The fingers that hold a tool's grip also pull this lever, which pushes caps off. The datum is its pivot, a 3 mm pin; "in" is toward the grip.

- The grip's skin runs upright, 7.5 mm in from the pivot.
- The lever swings in by 11° and must not hit the grip.
- It leaves the housing through a slot 17 mm wide, from 6 mm out to 5 mm in.
- Two arms, each 3 mm thick, lie against its sides and turn with it on the pivot. They run in a channel 22.6 mm wide and straddle a coupling 14 mm across. A 3 mm dowel, 7 mm in and 0.4 mm below the pivot, ties them to the lever.
- Pull: about 34 N in use, 100 N at worst, 80 mm above the pivot.
- Bare or gloved fingers; wiped with disinfectant.
- 500 a year.

The width follows from the arms. At 16 mm the lever holds them 1 mm clear of the coupling on each side, and leaves 0.3 mm between them and the channel. It also passes the 17 mm slot.

The worst pull gives about 7.5 N m just above the hub. On a section 16 × 6 mm with chamfered edges that is about 80 MPa, which 6061-T6 bears easily. A plastic lever would have to be thicker, and there is no room for it. The profile is milled from plate and anodised.

At rest the blade leans 9° outward for 72 mm, which gives it room to swing. Pulled in without load, it stays 2 mm from the grip. At the worst pull the blade bends by about 0.6 mm, and the play on the pivot, 0.04 mm in lever and arms alike, lets it in by some 0.4 mm more, which leaves about 1 mm. With a lean of 8° the gap without load would be just under 0.8 mm, and the worst pull would drive the lever into the grip. The last 15 mm lean out at 38° and keep the fingers from slipping off the end.

The dowel works only 7 mm from the pivot, so it carries some 1,100 N at the worst pull. Over the lever's full width that is 24 MPa on the hole. It is pressed in, while the pivot hole is 3.05 mm and turns freely.

The part in CadQuery (millimetres):

```python
"""Eject lever. The pivot runs along z through the origin; x points in, and y up."""

import math
import cadquery as cq

PIVOT_D = 3
PIVOT_HOLE = 3.05
LEVER_W, LEVER_T, LEVER_L, LEVER_LEAN, LEVER_TIP, LEVER_TIP_LEAN, LEVER_EDGE = 16, 6, 72, 9, 15, 38, 0.8
HUB_R = 4.5
ARM_DOWEL = (7, -0.4)
LEAD_IN = 0.3
PIN_PRESS = 0.02  # under size, for an m6 dowel


def sin(a):
    return math.sin(math.radians(a))


def cos(a):
    return math.cos(math.radians(a))


def link(end, r0, r1):
    """Two circles, at the origin and at end, and the tangents between them."""
    way = math.degrees(math.atan2(end[1], end[0]))
    side = math.degrees(math.acos((r0 - r1) / math.hypot(*end)))
    near = [(r0 * cos(way + a), r0 * sin(way + a)) for a in (side, 180, -side)]
    far = [(end[0] + r1 * cos(way + a), end[1] + r1 * sin(way + a)) for a in (-side, 0, side)]
    return (
        cq.Workplane("XY")
        .moveTo(*near[0])
        .threePointArc(near[1], near[2])
        .lineTo(*far[0])
        .threePointArc(far[1], far[2])
        .close()
    )


def lever_blade():
    knee = cq.Vector(-sin(LEVER_LEAN), cos(LEVER_LEAN)) * LEVER_L
    tip = knee + cq.Vector(-sin(LEVER_TIP_LEAN), cos(LEVER_TIP_LEAN)) * LEVER_TIP
    mitre = (LEVER_LEAN + LEVER_TIP_LEAN) / 2

    def side(at, lean, half):
        return (at.x + half * cos(lean), at.y + half * sin(lean))

    half, wide = LEVER_T / 2, LEVER_T / 2 / cos(mitre - LEVER_LEAN)
    return (
        cq.Workplane("XY")
        .polyline([
            side(cq.Vector(), LEVER_LEAN, half),
            side(knee, mitre, wide),
            side(tip, LEVER_TIP_LEAN, half - 1),
            side(tip, LEVER_TIP_LEAN, -half + 1),
            side(knee, mitre, -wide),
            side(cq.Vector(), LEVER_LEAN, -half),
        ])
        .close()
        .extrude(LEVER_W / 2, both=True)
        # the knee, then the tip
        .edges("|Z").filter(lambda e: abs(e.Center().y - knee.y) < 5).fillet(8)
        .edges("|Z").filter(lambda e: e.Center().y > knee.y + 5).fillet(1.5)
    )


def in_hub_corner(edge):
    """Where the sides of the lever run into the hub."""
    c = edge.Center()
    across = abs(c.x * cos(LEVER_LEAN) + c.y * sin(LEVER_LEAN))
    return 2 < c.y < HUB_R + 1 and abs(across - LEVER_T / 2) < 0.01


lever = (
    lever_blade()
    .union(link(ARM_DOWEL, HUB_R, HUB_R - 0.8).extrude(LEVER_W / 2, both=True))
    .edges("|Z").filter(in_hub_corner).fillet(3.5)
    .faces("|Z").edges().chamfer(LEVER_EDGE)
)

# holes with a chamfered mouth
for at, d in (((0, 0), PIVOT_HOLE), (ARM_DOWEL, PIVOT_D - PIN_PRESS)):
    lever = (
        lever.faces(">Z").workplane(origin=(0, 0, 0))
        .pushPoints([at])
        .cskHole(d, d + 2 * LEAD_IN, 90)
    )

result = lever
```
